Rain and water jets (IP65) can get under the skirt of an emergency stop's knob, and a seal between the knob and the fixed cup inside it must keep them from the mechanism, at -25 to +40 °C. The cup, 25.6 mm across, has a groove 3.9 mm high with a 23.6 mm root; measured from the groove's lower side, the knob's bore opens 0.2 mm below, is 26.2 mm wide there and narrows to 25.9 mm about 12 mm higher up. The knob slides down 7 mm and turns 45°, 200,000 times with one greasing, and the spring that turns it home gives only 0.07 N m at the end, so drag must stay low; 30,000 a year.

Low drag decides the shape. The turning spring's 0.07 N m, at the bore's 13 mm radius, can overcome 70 / 13 = 5.4 N round the whole edge. An O-ring squeezed between cup and knob would rub harder than a lip that can bend, so the seal has a lip.

The foot is 1.4 mm high and 1 mm thick. Its 23 mm bore is stretched over the 23.6 mm root, which holds it and closes the path behind it. From there a lip about 1 mm thick flares down and outward to 26.8 mm. It is at least 0.3 mm larger in radius than the knob's bore, and it has free space behind it to bend into.

The lip points to the open end of the knob, so water coming up from the skirt presses it against the bore. The seal is 3.7 mm high and has 0.2 mm of play in its groove.

It is pressed in NBR, which stands the grease, and the mould parts at its two end faces.

The part in OpenSCAD (millimetres):

```openscad
// Lip seal, as it sits in the cup: the groove's lower side is at z = 11.4, its upper side at z = 15.3.

$fn = 180;

FREE_PLAY = 0.2;
LIP_Z = [11.4, 15.3];
LIP_BORE = 11.5;
LIP_R = 13.4;
LIP_T = 1;

edge = LIP_Z[0] + FREE_PLAY;
top = LIP_Z[1];
knee = top - 1.4;

// A solid of revolution about z from [radius, height] corners.
module turned(profile) {
    rotate_extrude()
        polygon(profile);
}

turned([
    [LIP_BORE, top],
    [LIP_BORE, knee],
    [LIP_R - LIP_T, edge],
    [LIP_R, edge],
    [LIP_R, edge + 0.3],
    [LIP_BORE + LIP_T, knee],
    [LIP_BORE + LIP_T, top]
]);
```
